Keep rain out round a small window in the door of an outdoor cabinet. The pane lies on the door's outside, and this part seals between the two. All places are from the middle of the opening.

- The opening in the door is 175 x 90 mm. The pane is 223 x 138 mm.
- Four spacer sleeves, 7 mm in diameter, pass through the seal at 99.5 mm to the left and right and 57 mm above and below.
- The sleeves hold the pane's inner face 2 mm off the door.
- A steel frame, 3 mm thick, backs the pane's whole rim from outside. The frame is held only at the sleeves, so the seal must push gently: about 15 kPa.
- IP23, -40 to +40 °C outside. After an electrical fault the air behind the door may pass 120 °C for some minutes.
- 200 cabinets a year, one window each.

The gap is 2 mm and must stay closed although sheet and pane are never quite flat. I use soft closed-cell foam 3 mm thick, squeezed by a third. The sleeves set that squeeze, so a hard turn on the nuts cannot crush it. Closed cells do not soak up water.

The seal is cut in one piece from flat sheet, so there are no joints at the corners to leak. It follows the pane outside and the door's opening inside, which gives a rim 24 mm wide. At 15 kPa its 15,000 mm² push with about 225 N in all.

The holes are 6.7 mm for sleeves of 7, so the foam grips them and closes the path along each one. They lie in the middle of the rim, with 8.6 mm of foam on either side.

Heat is the weak point: the foam has little margin in the minutes after a fault, and that is to be tested.

The model, in OpenSCAD:

```openscad
// Window gasket.

$fn = 96;

CORNER_R = 4;
OPENING_R = 3;
WINDOW_W = 175;
WINDOW_H = 90;
WINDOW_STUD_OUT = 12;
WINDOW_RIM = 24;
WINDOW_SEAL_T = 3;
WINDOW_SEAL_HOLE = 6.7;
WINDOW_STUDS = concat(
    [for (s = [-1, 1]) [s * (WINDOW_W / 2 + WINDOW_STUD_OUT), 0]],
    [for (s = [-1, 1]) [0, s * (WINDOW_H / 2 + WINDOW_STUD_OUT)]]
);

module rounded_rectangle(w, h, r) {
    offset(r = r)
        square([w - 2 * r, h - 2 * r], center = true);
}

module window_gasket(w, h, rim, t, holes, hole_d) {
    linear_extrude(height = t)
        difference() {
            rounded_rectangle(w + 2 * rim, h + 2 * rim, CORNER_R);
            rounded_rectangle(w, h, OPENING_R);
            for (p = holes)
                translate(p)
                    circle(d = hole_d);
        }
}

window_gasket(WINDOW_W, WINDOW_H, WINDOW_RIM, WINDOW_SEAL_T, WINDOW_STUDS, WINDOW_SEAL_HOLE);
```
